- One of two supports that tie a touch monitor to the steel pillars under its thin case. Datum: the case's inside corner, where back meets floor, on this support's centreline.
- Monitor: two M4 threads, 101.5 and 176.5 mm above the datum, reached through the case's back.
- Pillar: its end lies under the case's floor, with M5 threads 15 and 33 mm forward of the datum.
- A 24 mm cable opening in the floor is centred 37.5 mm to one side and 21 mm forward; keep it free.
- The case's front panel is 40 mm forward.
- A rider may hold on to the monitor's top edge: 200 N forward on each support, 238 mm up.
- Indoors; 120 a year.

The pull works like a lever on the corner: 200 N × 238 mm = 48 N·m. A steel angle takes it straight from monitor to pillar, and the case's floor, clamped between foot and pillar, is squeezed but not bent.

I cut it from 5 mm S355MC, the cold-forming grade, and bend it once to a 5 mm inside radius, across the rolling direction so that the bend doesn't crack. Plain S355 would want 8 mm, and the bend would then run into the foot's first screw hole. At 50 mm wide the bend sees about 230 MPa, and the section through the foot's first screw hole about 260. At 4 mm the bend would reach 357 MPa, past yield.

The 50 mm width also ends 0.5 mm short of the cable opening. Above 45 mm the upright tapers to 24 mm at its top, as the moment falls.

The foot is 39.5 mm long. Its two 5.5 mm holes are drilled after bending, because the first lies close to the bend and must meet the pillar's thread. Zinc plating finishes it.

The part in CadQuery (millimetres):

```python
"""Screen bracket. Its origin lies in the case's inner corner: y runs up the back, z along the bottom."""

import cadquery as cq

SIDES = (1, -1)  # left, right
CLEAR = {3: 3.4, 4: 4.5, 5: 5.5, 6: 6.6, 8: 9}  # ISO 273 medium
NECK_SCREWS = (18, 75)
CASE_H = 242
CASE_D = 42
CASE_T = 2
NECK_Z = CASE_D / 2 + CASE_T
BRACKET_T, BRACKET_W, BRACKET_TOP_W, BRACKET_SHIFT = 5, 50, 24, 3  # steel angles from the pillars to the monitor; 400 N at its top edge give 230 MPa
MONITOR_Y = 20
VESA = 75

t, top = BRACKET_T, CASE_H / 2 - CASE_T + MONITOR_Y + VESA / 2
depth = CASE_D - CASE_T - 0.5
side = [(BRACKET_W / 2, -1), (BRACKET_W / 2, 45), (BRACKET_TOP_W / 2, top + 10)]

outline = (
    cq.Workplane("XY")
    .polyline(side + [(-x, y) for x, y in side[::-1]])
    .close()
    .extrude(CASE_D)
    .edges("|Z and >Y")
    .fillet(6)
)

# The section of bent sheet: t inside the bend, 2 t outside
bracket = (
    cq.Workplane("YZ")
    .moveTo(top + 20, 0)
    .lineTo(2 * t, 0)
    .tangentArcPoint((0, 2 * t), relative=False)
    .lineTo(0, depth)
    .lineTo(t, depth)
    .lineTo(t, 2 * t)
    .tangentArcPoint((2 * t, t), relative=False)
    .lineTo(top + 20, t)
    .close()
    .extrude(BRACKET_W, both=True)
    .intersect(outline)
)

bracket = (
    bracket.copyWorkplane(cq.Workplane("XY", origin=(0, 0, t)))
    .pushPoints([(0, top), (0, top - VESA)])  # VESA 75
    .hole(CLEAR[4], t)
)
bracket = (
    bracket.copyWorkplane(cq.Workplane("XZ"))
    .pushPoints([(0, NECK_Z + BRACKET_SHIFT - CASE_T + s * NECK_SCREWS[0] / 2) for s in SIDES])
    .hole(CLEAR[5], t)
)

result = bracket
```
